Rotor shaft of a frameless servo motor in a robot's turning drive; z from the motor's mounting face.
- Pinion: bore 22 mm, z -41 to -17, key 6 x 6 x 18, held by a washer and an M8 screw.
- Lip seal for 50 mm: z -8 to 0; oil below it.
- Ball bearings 50 x 72 x 12: z 2 to 14 and 75 to 87. The upper one is fixed by a circlip, the lower one floats.
- Magnet ring: bore 60 mm, z 21 to 63, glued.
- Brake hub: bore 48 mm, z 93 to 109, pressed.
- Encoder ring: bore 45 mm, z 113 to 119, glued.
- Torque up to 45 N m both ways, at up to 2,900 rpm.
- Yearly need: 200.

Everything on this shaft is slid on from one end or the other, so its diameters step down both ways from one 66 mm collar. The magnet ring stops against that collar. Shoulders 56 mm across locate the bearings.

It is turned from C45 bar, which is strong enough and can be hardened locally where the seal runs. The journals are ground for the bearings.

The pinion's end is the weakest. Under the keyseat a core of 18.5 mm is left, hollowed by the M8 thread, and 45 N m twists it with 16 × 45,000 × 18.5 / (π × (18.5⁴ − 8⁴)) = 37.5 MPa. The key is pressed with 4.1 kN on about 30 mm², or 137 MPa. The shaft ends 1 mm inside the pinion's face, so that the washer clamps the pinion and not the shaft. A groove just above the upper bearing takes the circlip. Beyond it the steps to 48 and 45 mm let brake and encoder pass without scraping the seats.

The part in CadQuery (millimetres):

```python
"""Turn shaft."""

import cadquery as cq

PLAY = 0.02
TIGHT = 0.008
PITCH = {3: 0.5, 4: 0.7, 5: 0.8, 6: 1, 8: 1.25, 10: 1.5, 12: 1.75, 16: 2, 20: 2.5}
TAP_DRILL = {3: 2.5, 4: 3.3, 5: 4.2, 6: 5, 8: 6.8, 10: 8.5, 12: 10.2, 16: 14, 20: 17.5}

SHIELD_TOP = 91
STATOR_Z = 21
STATOR_L = 42
MAGNET_SEAT_R = 30
JOURNAL_R = 25
BEARING_W = 12
BEARING_Z = (2, 75)
ROTOR_CLIP = (23.5, BEARING_Z[1] + BEARING_W - 0.1, 2.15)  # DIN 471, 50
BRAKE_TOP, BRAKE_HUB_R, ENCODER_HUB_R, ROTOR_END = 111, 24, 22.5, 121
PINION_Z = -41
PINION_W = 24
PINION_BORE_R = 11


def spun(points):
    """A solid of revolution about z from (radius, height) points."""
    return cq.Workplane("XZ").polyline(points).close().revolve(360, (0, 0, 0), (0, 1, 0))


EASE = 0.5
JOURNAL_SEAT_R = JOURNAL_R + TIGHT
MAGNET_FIT_R = MAGNET_SEAT_R - PLAY
BRAKE_SEAT_R = BRAKE_HUB_R + 0.025
ENCODER_SEAT_R = ENCODER_HUB_R - PLAY
PINION_SEAT_R = PINION_BORE_R - 0.01
ROTOR_SEATS = [
    (JOURNAL_SEAT_R, BEARING_Z[0] + BEARING_W),
    (28, BEARING_Z[0] + BEARING_W),
    (28, 17),
    (33, 17),
    (33, STATOR_Z),
    (MAGNET_FIT_R, STATOR_Z),
    (MAGNET_FIT_R, STATOR_Z + STATOR_L + 2 - EASE),
    (MAGNET_FIT_R - EASE, STATOR_Z + STATOR_L + 2),
    (28, STATOR_Z + STATOR_L + 2),
    (28, BEARING_Z[1]),
    (JOURNAL_SEAT_R, BEARING_Z[1]),
    (JOURNAL_SEAT_R, SHIELD_TOP + 2 - 0.3),
    (JOURNAL_SEAT_R - 0.3, SHIELD_TOP + 2),
    (BRAKE_SEAT_R, SHIELD_TOP + 2),
    (BRAKE_SEAT_R, BRAKE_TOP + 2 - EASE),
    (BRAKE_SEAT_R - EASE, BRAKE_TOP + 2),
    (ENCODER_SEAT_R, BRAKE_TOP + 2),
    (ENCODER_SEAT_R, ROTOR_END - EASE),
    (ENCODER_SEAT_R - EASE, ROTOR_END),
]
TURN_SHAFT = [
    (0, PINION_Z + 1),
    (PINION_SEAT_R - 1, PINION_Z + 1),
    (PINION_SEAT_R, PINION_Z + 2),
    (PINION_SEAT_R, PINION_Z + PINION_W),
    (JOURNAL_SEAT_R - 1.5, PINION_Z + PINION_W),
    (JOURNAL_SEAT_R, PINION_Z + PINION_W + 1.5),
    *ROTOR_SEATS,
    (0, ROTOR_END),
]

# A parallel key to DIN 6885 on +x of its shaft
KEY_WIDTH, KEY_HEIGHT, KEY_LENGTH = 6, 6, 18
KEY_FLOOR = 7.5  # radius of the keyseat's floor
KEY_Z = PINION_Z + PINION_W / 2

TAP_SIZE, TAP_DEPTH = 8, 20


def clip_groove(clip, shaft_r):
    radius, z, width = clip
    return cq.Workplane("XY", origin=(0, 0, z)).circle(shaft_r + 1).circle(radius).extrude(width)


def tapped_hole(size, depth, z):
    """The room of a blind tapped hole that goes up from z."""
    core, deep = TAP_DRILL[size] / 2, depth + 3 * PITCH[size]
    return spun([
        (0, z),
        (size / 2, z),
        (size / 2, z + depth),
        (core, z + depth),
        (core, z + deep),
        (0, z + deep + 0.6 * core),
    ])


keyseat = (
    cq.Workplane("YZ", origin=(KEY_FLOOR, 0, KEY_Z))
    .slot2D(KEY_LENGTH, KEY_WIDTH, 90)
    .extrude(KEY_HEIGHT + 2)
)

result = (
    spun(TURN_SHAFT)
    .cut(clip_groove(ROTOR_CLIP, JOURNAL_R))
    .cut(keyseat)
    .cut(tapped_hole(TAP_SIZE, TAP_DEPTH, PINION_Z + 1))
)
```
